**Job:** keep a 43 g battery in its tray when a thrown robot lands on its face after 9 m. The battery then pushes forward with about 0.7 kN.

**Neighbours,** from the battery's middle, with z = 0 on the outboard seat:
- Tray: 36.0 mm long (x), 33.4 wide at its ends, 21.2 high. The battery's front is at z = 20.7, under a 2.5 mm foam pad to be squeezed to 1.8.
- Seats: outboard at z = 0, inboard at z = 0.8. Each has two M2 threads, at x = ±22.9, y = ±13.5.
- A gear of 27.6 mm diameter turns beyond the outboard end, on an axis along x at z = 9.3. Its face comes in to x = 24.3.
- Six motor wires pass inboard at seat level, within y = ±9.
- The battery's leads and 8 mm plug leave inboard at the front.
- Nothing may stand above z = 24.

**Number:** 400 a year, inside a sealed hull.

There is 1.5 mm between the squeezed foam and the height limit, so the strap has to be thin and strong. I use 0.8 mm sheet, cut by laser and folded into a hat with two legs and four feet; no press tool is needed.

Across 36.2 mm the lid sees 722 × 36.2 / 8 = 3,270 N mm on 3.58 mm³, or about 900 MPa. Soft stainless would stay bent. Steel 420 folds soft round 1.2 mm radii and is then hardened to 45 HRC.

- The legs stand 36.2 mm apart and back the tray's ends. One is 0.8 mm shorter, to suit the higher seat.
- Outboard the feet are 23 mm apart, which clears the gear's teeth by about 0.5 mm. Inboard an 18 mm arch lets the motor wires through.
- A window 18 mm wide runs 7 mm down the inboard leg and 4 mm into the lid, for the leads and plug.

The part in CadQuery (millimetres):

```python
"""Battery holder. A hat over the pack, with z = 0 under its top; its legs back the tray's ends, except at the arches and the window."""

import cadquery as cq

BLOCK_TOP = -8.5
BLOCK_Y = 9
BRACKET_TOP = -9.3
PACK_L = 34
HOLDER_Z = 13.2
TRAY_END = 0.9
TRAY_PLAY = 0.1
SHEET_T, BEND_R, HOLDER_PLAY, HOLDER_SIDE = 0.8, 1.2, TRAY_END + 2 * TRAY_PLAY, 16.8
FOOT_L, FOOT_HOLE, FOOT_Y, ARCH_H = 6.2, 4, 13.5, 3.6
ARCH_W = {-1: 2 * BLOCK_Y, 1: 23}  # between the feet: inboard for the motor's leads, outboard for the clutch gear, which floats in as it slips
LEAD_WINDOW_W, LEAD_WINDOW_IN, LEAD_WINDOW_DOWN = 18, 4, 7
FOOT_X = PACK_L / 2 + HOLDER_PLAY + SHEET_T + FOOT_HOLE  # from the middle of a pack
CLEARANCE = {2: 2.4, 2.5: 2.9, 3: 3.4, 4: 4.5, 5: 5.5}

HOLDER_HALF = PACK_L / 2 + HOLDER_PLAY  # inside the legs
LEG_DROPS = {-1: HOLDER_Z - BLOCK_TOP, 1: HOLDER_Z - BRACKET_TOP}  # inboard onto the shell, outboard onto the motor's mount

t, inner, outer = SHEET_T, BEND_R, BEND_R + SHEET_T
a, b, c = HOLDER_HALF, HOLDER_HALF + t, HOLDER_HALF + t + FOOT_L
inboard, outboard = -LEG_DROPS[-1], -LEG_DROPS[1]  # undersides of the feet

part = (
    cq.Workplane("XZ")
    # under the sheet, from the inboard foot to the outboard one
    .moveTo(-c, inboard)
    .lineTo(-a - outer, inboard)
    .tangentArcPoint((-a, inboard + outer), relative=False)
    .lineTo(-a, -inner)
    .tangentArcPoint((-a + inner, 0), relative=False)
    .lineTo(a - inner, 0)
    .tangentArcPoint((a, -inner), relative=False)
    .lineTo(a, outboard + outer)
    .tangentArcPoint((a + outer, outboard), relative=False)
    .lineTo(c, outboard)
    # and back over it
    .lineTo(c, outboard + t)
    .lineTo(b + inner, outboard + t)
    .tangentArcPoint((b, outboard + t + inner), relative=False)
    .lineTo(b, t - outer)
    .tangentArcPoint((b - outer, t), relative=False)
    .lineTo(-b + outer, t)
    .tangentArcPoint((-b, t - outer), relative=False)
    .lineTo(-b, inboard + t + inner)
    .tangentArcPoint((-b - inner, inboard + t), relative=False)
    .lineTo(-c, inboard + t)
    .close()
    .extrude(HOLDER_SIDE, both=True)
)

for side, drop in LEG_DROPS.items():
    arch = cq.Workplane("XY").box(3 * FOOT_L, ARCH_W[side], 2 * ARCH_H)
    part = part.cut(arch.translate((side * b, 0, -drop)))

# the pack's lead and plug pass here
window = cq.Workplane("XY").box(2 * LEAD_WINDOW_IN, LEAD_WINDOW_W, 2 * LEAD_WINDOW_DOWN)
part = part.cut(window.translate((-a, 0, 0)))

result = (
    part.copyWorkplane(cq.Workplane("XY"))
    .rarray(2 * FOOT_X, 2 * FOOT_Y, 2, 2)
    .hole(CLEARANCE[2])
)
```
